Water has to seep slowly from a mopping robot's flat tank into the cloth beneath it, without pouring out when the robot stands still. The tank's floor is 2 mm thick and has four holes, each 5.4 mm across, with the cloth lying flat against its underside; inside, the water stands up to 5 mm deep over the floor. One piece goes into each hole from outside, must stay there while the cloth is changed, and passes tap water at room temperature; at four to a robot that makes 600,000 a year.

An open hole would empty the tank, and a valve would need a drive. A plug of felt passes water only as fast as its fibres carry it and the cloth takes it up, so it meters the flow with no moving part.

It is a plain cylinder, punched from 4 mm felt on a steel rule. At 6 mm across it is 0.6 mm larger than its hole. The felt squeezes in, holds by its own spring, and closes the gap round its edge, where water would otherwise run past. No glue is needed that might clog the fibres.

Half of its length fills the floor's thickness and ends flush with the underside, where it touches the cloth without making a lump. The other 2 mm stand in the water. The felt soaks it up through its sides as well as its top, so it still draws when the level has fallen below its upper end.

The part in CadQuery (millimetres):

```python
"""Wick."""

import cadquery as cq

WICK_D = 6

result = cq.Workplane("XY").circle(WICK_D / 2).extrude(4)
```
